Please draw the flag that locks a plug-in power unit to the shelf under it. It is fixed to a hub on a rod that runs from front to back, and turns with it by 90°: pointing left it is free, pointing down it is locked.

From the rod's axis, seen from the front:
- The underside of the unit's floor is 8 below. The flag must go 4 deeper, into the shelf's slot.
- It swings through a slot in the floor, whose rear edge is 0.3 behind it. A spring washer behind the flag lets it and the rod go back that far.
- A bracket's upright face is 6.3 to the left. It is open up to 4.05 above the axis and solid from there to 9 above.
- The hub has a neck of 8.4 diameter, 2 long, behind a shoulder of 11.5.

The flag itself must stop the rod at both ends of its turn. Half of a 200 N pull on the locked unit comes on it. 2,000 a year, dry air.

One flat piece can both lock and stop the rod, so it is laser cut from 2 mm DC01, brazed to the hub and blackened.

The blade reaches 12 from the axis: 8 down to the floor's underside and 4 into the shelf. When the unit is pulled, the blade leans back on the floor slot's rear edge, so the rod is spared. It is 8 wide there and sees at most 100 x 4 / (8 x 2² / 6) = 75 MPa.

Free, its upper edge lies 4 above the axis and meets the top of the bracket's opening at 4.05.

The other stop is a heel on the far side of the eye. When the blade points down, the heel's flat edge stands 6.25 to the left, against the bracket's face at 6.3. It reaches 7.5 up, past the opening, so it has solid metal to meet.

The eye is 12 across, round an 8.5 hole for the hub's neck.

CAD program (build123d, mm):

```python
"""Latch flag. Free, it lies level in the bracket's opening; locked, its heel stands against the bracket."""

from build123d import *

CUT = Mode.SUBTRACT
XY = Plane.XY
PAN_T = 1.5
PAN_X = (-169, 148)
FLOOR_GAP = 0.2
ROD_X = -158
FLAG_T = 2
FLAG_W, FLAG_REACH, FLAG_EYE, FLAG_HEEL = 8, 12, 12, 7.5
ROD_HUB_NECK = 8.5


def level(plane, at):
    """The plane, moved to a coordinate of the axis that it is square to."""
    return plane.offset(at * sum(plane.z_dir))


def pull(sketch, plane, ends, mode, taper=0):
    way = plane.z_dir * sum(plane.z_dir) * (1 if ends[1] > ends[0] else -1)
    faces = [f if f.normal_at().dot(way) > 0 else -f for f in sketch.faces()]
    extrude(faces, abs(ends[1] - ends[0]), dir=way, taper=taper, mode=mode)


def plate(corners, ends, plane=XY, mode=Mode.ADD, taper=0):
    """Extrudes an outline; a corner's third number is its radius."""
    if sum(a[0] * b[1] - a[1] * b[0] for a, b in zip(corners, corners[1:] + corners[:1])) < 0:
        corners = corners[::-1]
    with BuildSketch(level(plane, ends[0])) as sketch:
        with BuildLine():
            Polyline([c[:2] for c in corners], close=True)
        make_face()
        for c in corners:
            if len(c) > 2 and c[2]:
                fillet(sketch.vertices().sort_by_distance((*c[:2], 0))[0], c[2])
    pull(sketch.sketch, plane, ends, mode, taper)


def rounds(centres, d, ends, plane=XY, mode=Mode.ADD, taper=0):
    with BuildSketch(level(plane, ends[0])) as sketch:
        with Locations(*centres):
            Circle(d / 2)
    pull(sketch.sketch, plane, ends, mode, taper)


def holes(centres, d, ends, plane=XY, taper=0):
    rounds(centres, d, ends, plane, CUT, taper)


AXIS = [(0, 0)]
FLOOR_X = (PAN_X[0] + PAN_T + FLOOR_GAP, PAN_X[1] - PAN_T - FLOOR_GAP)

half, heel = FLAG_W / 2, ROD_X - FLOOR_X[0] - 2 * PAN_T - 0.05
with BuildPart() as flag:
    plate([(-FLAG_REACH, -half, 1), (0, -half), (FLAG_HEEL, 0, 1), (FLAG_HEEL, heel, 1), (0, heel), (0, half), (-FLAG_REACH, half, 1)], (0, FLAG_T))
    rounds(AXIS, FLAG_EYE, (0, FLAG_T))
    holes(AXIS, ROD_HUB_NECK, (0, FLAG_T))

result = flag.part
```
